The front axle of our kit-built propeller car needs a carrier under the motor unit.

Take the datum where a stud leaves the unit's flat underside. The stud points down, 4.8 mm long, 7.9 mm across and 8.1 mm over its ribs. Beside it stand two cheeks, 10.1 mm apart, 1.2 mm high and 10 mm long in the car's direction. The axle runs crosswise, 20 mm below and 14 mm ahead of the datum, on journals of 7.85 mm with their outer faces 10.7 mm apart. A 33 mm wheel sits against each of those faces, so the floor is 16.5 mm below the axle.

Load is about 0.8 N on the axle, plus 20 N when a child pulls the piece off its stud. It must not turn on that single stud. Other kit members are 10 mm square with 8 mm holes. Indoors; 20,000 a year.

The axle is both below and ahead of the stud, so I join the two with a quarter bend of 14 mm radius on its centre line and a 6 mm straight at each end. A 10 mm square section all along fills the gap between the cheeks with 0.1 mm to spare. They, not the stud's friction, stop it turning. It also leaves 0.35 mm to each wheel.

The piece is injection moulded in ABS. The upper end has a socket 5 mm deep with the kit's 8 mm seat, formed by a slide. The axle's hole lies across, at the start of the bend, and a second cross hole sits in the curve.

Round pockets from both faces core the thick places and leave a 1.2 mm web. Strength is no issue: even the 20 N pull, taken at the axle, acts 9 mm from the hole in the curve. That is 180 N mm, or about 3 MPa beside the hole.

The model, in CadQuery:

```python
"""Bent rod. A quarter bend: the front axle's hole at the origin, a socket in the upper end."""

import math
import cadquery as cq

GRID = 10
HALF = GRID / 2
DRAFT = 0.6
BORE = 8
MOUTH_L, MOUTH_DRAFT = 3.6, 2  # a hole narrows to its seat this deep, so that it meets only the springy end of a stud
LEAD_IN = 0.3
POCKET_WEB = 1.2
BEND_SOCKET = 5
BEND_R, BEND_STRAIGHT = 14, 6
BEND_HOLE_AT = 49  # degrees from the upper end
BEND_POCKETS = [(12, BEND_R, 5.6), (28, 16.8, 2.2), (69.5, 16.8, 2.2)]  # angle, radius, diameter


def slope(angle):
    return math.tan(math.radians(angle))


def turned(*profile):
    """A round body about z, from its corners (radius, z)."""
    return cq.Workplane("XZ").polyline(profile).close().revolve(360, (0, 0), (0, 1))


def pin(d, z, draft=DRAFT):
    """A round boss or core pin, which narrows by its draft from z[0] to z[1]."""
    end = d / 2 - abs(z[1] - z[0]) * slope(draft)
    return turned((0, z[0]), (d / 2, z[0]), (end, z[1]), (0, z[1]))


def kit_socket(depth):
    """The kit's hole, from z = 0 down: lead-in, tapered mouth, the seat down to a rod's middle, and draft beyond."""
    r = BORE / 2
    mouth = r + (MOUTH_L - LEAD_IN) * slope(MOUTH_DRAFT)
    beyond = [(r - (depth - HALF) * slope(2 * DRAFT), -depth)] * (depth > HALF)
    return turned((0, 0), (r + LEAD_IN, 0), (mouth, -LEAD_IN), (r, -MOUTH_L), (r, -HALF), *beyond, (0, -depth))


def kit_hole():
    """The kit's through hole: a socket from each face of a rod."""
    return kit_socket(HALF).translate((0, 0, HALF)).mirror("XY", union=True)


reach = BEND_R + BEND_STRAIGHT


def on_bend(angle, radius=BEND_R):
    a = math.radians(angle)
    return (radius * math.cos(a), BEND_R - radius * math.sin(a), 0)


rod = (
    cq.Workplane("XY")
    .moveTo(-BEND_STRAIGHT, -HALF)
    .lineTo(0, -HALF)
    .tangentArcPoint((BEND_R + HALF, BEND_R), relative=False)
    .lineTo(BEND_R + HALF, reach)
    .lineTo(BEND_R - HALF, reach)
    .lineTo(BEND_R - HALF, BEND_R)
    .tangentArcPoint((0, HALF), relative=False)
    .lineTo(-BEND_STRAIGHT, HALF)
    .close()
    .extrude(HALF, taper=DRAFT)
    .mirror("XY", union=True)
)

hole = kit_hole()
rod = rod.cut(hole).cut(hole.translate(on_bend(BEND_HOLE_AT)))
rod = rod.cut(kit_socket(BEND_SOCKET).rotate((0, 0, 0), (1, 0, 0), -90).translate((BEND_R, reach, 0)))
for angle, radius, d in BEND_POCKETS:
    for way in (1, -1):
        rod = rod.cut(pin(d, (way * HALF, way * POCKET_WEB / 2)).translate(on_bend(angle, radius)))

result = rod
```
